Background: a steering servo's reduction has four spur stages. This wheel takes the drive of the third and passes it to the pinion it is fixed on.

What it must do:
- Mesh with a hardened pinion of 10 teeth, module 0.4, 20°, shift +0.4, at 9.0 mm between axes, for a ratio of 3.5:1.
- Sit on a steel pinion whose end is a stub 2.5 mm long: 11 teeth of module 0.5, 20°, shift +0.5, thinned by 0.01 mm, turned down to 6.0 mm, roots at 4.75 mm, with a shoulder below. The joint must not slip.
- Pass on 0.36 N m at stall, either way.
- Stay within 2.5 mm of height above the shoulder; the output wheel turns 0.35 mm below it.
- Add little play: the steering is felt at the horn.

It runs greased in a sealed room, 100,000 a year.

A ratio of 3.5 on 10 teeth needs 35, and 0.4 x 45 / 2 gives the 9.0 mm between axes. I take a shift of -0.4 to match the pinion, so the wheel is 14.5 mm across. Its teeth are thinned by only 0.02 mm for play.

At stall the teeth carry 0.36 / 0.007 = 51 N. Brass would be easier to cut but too soft for that on a 2.5 mm face, so the wheel is 42CrMo4, bought already tempered. It can be turned, broached and hobbed as it comes, with no hardening afterwards to distort it.

The hole is broached to the stub's own toothed shape, 0.02 mm tight on tips and flanks. The press holds the wheel in place, and the teeth carry the torque. A countersink of 6.1 mm on the underside leads the stub in. The face uses the full 2.5 mm, since a wider tooth wears less.

The part in FreeCAD (millimetres):

```python
"""Third wheel."""

import math
import FreeCAD as App
import Part
from FreeCAD import Vector


class Gear:
    def __init__(self, module, teeth, shift, backlash, low, top, angle=20, addendum=1):
        self.module = module
        self.teeth = teeth
        self.shift = shift
        self.backlash = backlash
        self.low = low
        self.top = top
        self.angle = angle
        self.addendum = addendum


WHEEL_1 = Gear(0.3, 47, -0.45, 0.04, 26.0, 27.0)
PINION_1 = Gear(0.3, 11, 0.5, 0.01, WHEEL_1.low, 29.2)
PINION_2 = Gear(0.4, 10, 0.4, 0.01, 30.2, 35.75)
WHEEL_3 = Gear(0.4, 35, -0.4, 0.02, 33.25, PINION_2.top)
PINION_3 = Gear(0.5, 11, 0.5, 0.01, PINION_1.top, WHEEL_3.top)
WHEEL_PRESS = 0.02


def polar(r, degrees):
    return Vector(r * math.cos(math.radians(degrees)), r * math.sin(math.radians(degrees)), 0)


def pitch_r(gear):
    return gear.module * gear.teeth / 2


def tip_r(gear):
    return pitch_r(gear) + gear.module * (gear.addendum + gear.shift)


def root_r(gear):
    return pitch_r(gear) + gear.module * (gear.shift - 1.25)


def half_tooth(gear, r):
    """Half the angle that a tooth takes at radius r."""
    pressure = math.radians(gear.angle)
    thick = gear.module * (math.pi / 2 + 2 * gear.shift * math.tan(pressure)) - gear.backlash
    here = math.acos(min(pitch_r(gear) * math.cos(pressure) / r, 1))
    return math.degrees(thick / (2 * pitch_r(gear)) + math.tan(pressure) - pressure - math.tan(here) + here)


def tooth_outline(gear):
    """The outline of the toothed wheel; the first tooth lies on +X."""
    pitch, root, tip = 360 / gear.teeth, root_r(gear), tip_r(gear)
    foot = pitch_r(gear) * math.cos(math.radians(gear.angle))
    radii = (foot, (foot + tip) / 2, tip)
    edges = []
    for k in range(gear.teeth):
        start, end = k * pitch, (k + 1) * pitch
        near = [polar(r, start + half_tooth(gear, r)) for r in radii]
        far = [polar(r, end - half_tooth(gear, r)) for r in radii]
        floor = [polar(root, start + half_tooth(gear, foot)), polar(root, end - half_tooth(gear, foot))]
        edges += [
            Part.Arc(near[2], near[1], near[0]).toShape(),
            Part.LineSegment(near[0], floor[0]).toShape(),
            Part.LineSegment(floor[0], floor[1]).toShape(),
            Part.LineSegment(floor[1], far[0]).toShape(),
            Part.Arc(far[0], far[1], far[2]).toShape(),
            Part.Arc(far[2], polar(tip, end), polar(tip, end + half_tooth(gear, tip))).toShape(),
        ]
    return Part.Wire(edges)


def stub_d(pinion):
    """A pinion's teeth are turned down to this where its wheel is pressed on."""
    return round(2 * pitch_r(pinion) + pinion.module, 1)


def socket_pilot_d(pinion):
    return round((2 * root_r(pinion) + 0.06) * 20) / 20


def socket_mouth_d(pinion):
    """The countersink that leads the stub into its wheel."""
    return stub_d(pinion) + 0.1


def socket_points(pinion):
    """The toothed hole of a wheel, tight on the tips and flanks of its pinion's stub."""
    inner, outer = socket_pilot_d(pinion) / 2, (stub_d(pinion) - WHEEL_PRESS) / 2
    waist = root_r(pinion) + 0.35 * pinion.module
    flank = [(r, half_tooth(pinion, r) - math.degrees(WHEEL_PRESS / 2 / r)) for r in (waist, (waist + outer) / 2, outer)]
    flank = [(inner, flank[0][1] + math.degrees(0.2 * pinion.module / inner))] + flank
    tooth = [(r, -a) for r, a in flank] + [(outer, 0)] + flank[::-1]
    return [polar(r, a + k * 360 / pinion.teeth) for k in range(pinion.teeth) for r, a in tooth]


gear = WHEEL_3
on = PINION_3

face = gear.top - gear.low
part = Part.Face(tooth_outline(gear)).extrude(Vector(0, 0, face))

points = socket_points(on)
socket = Part.Face(Part.makePolygon(points + points[:1])).extrude(Vector(0, 0, face))
part = part.cut(socket)

mouth_r = socket_mouth_d(on) / 2
part = part.cut(Part.makeCone(mouth_r, 0, mouth_r))

result = part
Part.show(result)
```
